- The top plate of a drone's camera gimbal. Five rubber dampers hang from it, and it slides into a mount on the aircraft.
- Datum: the camera's centre, x rearward.
- Mount: a slot 58.6 mm wide and 1.8 mm high, from x = -31 to its mouth at x = 24. Lips carry the plate outside y = ±26, as far as x = 21, where the mouth begins to flare.
- A catch on the +y side reaches in to y = 27, between x = -21.6 and -16.
- Dampers: necks 6 mm across for a 1.5 mm plate, at (-41, 0), (31.5, ±24) and (31.5, ±36).
- Three M2 screws for safety pins at (-31.5, 0) and (31.5, ±12).
- A moving bracket swings up through the plate's level within x = ±13, y = ±20.
- It must not go in back to front.
- Worst load 30 N, shared about evenly by the dampers; outdoors.
- 150 a year.

Everything here lies in one plane, so the part is a flat laser-cut profile. The dampers' necks fix the thickness at 1.5 mm. I use 6061-T6, anodised.

The sliding part is 58 mm wide, with its front corners cut back 1.5 mm over 3 mm as a lead-in. Behind the slot's mouth it widens to 84 mm. That carries the outer dampers, and also stops the plate from entering the wrong way round.

A window of 47 x 44 mm clears the swinging bracket and saves weight. It leaves 7 mm at each side, and 4.7 mm beside the catch's notch, which is 2.3 mm deep.

The front damper sits on a nose 13 mm wide. Its 6 N bends the 6.5 mm strip behind it, across the 52 mm between the lips: 6 x 52 / 4 = 78 N mm, or about 32 MPa. The four rear dampers bend the side strips harder. Their 24 N hangs 10.5 mm behind the end of the lips' support, so each 7 mm strip takes 12 x 10.5 = 126 N mm, or about 48 MPa. The alloy yields near 270 MPa. Around each damper hole at least 3 mm of metal remains.

The model, in CadQuery:

```python
"""Damper plate. Its tail is too wide for the mount, so the plate goes in one way round only. z = 0 is its underside, 66 mm above the camera's centre."""

import cadquery as cq

M2_CLEAR = 2.3
PLATE_T = 1.5
CARRIER_OPENING = (47, 79)
DAMPER_NOSE = -41
DAMPER_NECK = 6
DAMPER_TAIL, DAMPER_ROW = 31.5, (-36, -24, 24, 36)  # the five share the load about evenly
DAMPER_PLACES = [(DAMPER_NOSE, 0), *[(DAMPER_TAIL, y) for y in DAMPER_ROW]]
GUARD_PLACES = [(-31.5, 0), (DAMPER_TAIL, -12), (DAMPER_TAIL, 12)]
DAMPER_PLATE = (60, 58)
MOUNT_MOUTH = 24
PAYLOAD_NOTCH = (-22, -16)
PAYLOAD_BARB = 2

front, rim = -DAMPER_PLATE[0] / 2, DAMPER_PLATE[1] / 2
start, end, wide = MOUNT_MOUTH + 1, DAMPER_TAIL + 6, DAMPER_ROW[-1] + 6
first, last = PAYLOAD_NOTCH
tail = [(end, wide - 3), (end - 3, wide), (start + 3, wide), (start, wide - 3), (start, rim)]
notch = [(last, rim), (last, rim - PAYLOAD_BARB - 0.3), (first, rim - PAYLOAD_BARB - 0.3), (first + 0.4, rim)]
lead_in = [(front + 3, rim), (front, rim - 1.5)]
outline = [*tail, *notch, *lead_in, *[(x, -y) for x, y in (tail + lead_in)[::-1]]]

nose = (
    cq.Workplane("XY")
    .center((DAMPER_NOSE + front) / 2, 0)
    .slot2D(front - DAMPER_NOSE + 13, 13)
    .extrude(PLATE_T)
)
# the swinging bracket's corners rise into it
opening = cq.Workplane("XY").rect(CARRIER_OPENING[0], 44).extrude(PLATE_T).edges("|Z").fillet(3)

plate = (
    cq.Workplane("XY")
    .polyline(outline)
    .close()
    .extrude(PLATE_T)
    .union(nose)
    .cut(opening)
    .faces(">Z")
    .workplane(origin=(0, 0, 0))
    .pushPoints(DAMPER_PLACES)
    .hole(DAMPER_NECK)
    .pushPoints(GUARD_PLACES)
    .hole(M2_CLEAR)
)

result = plate
```
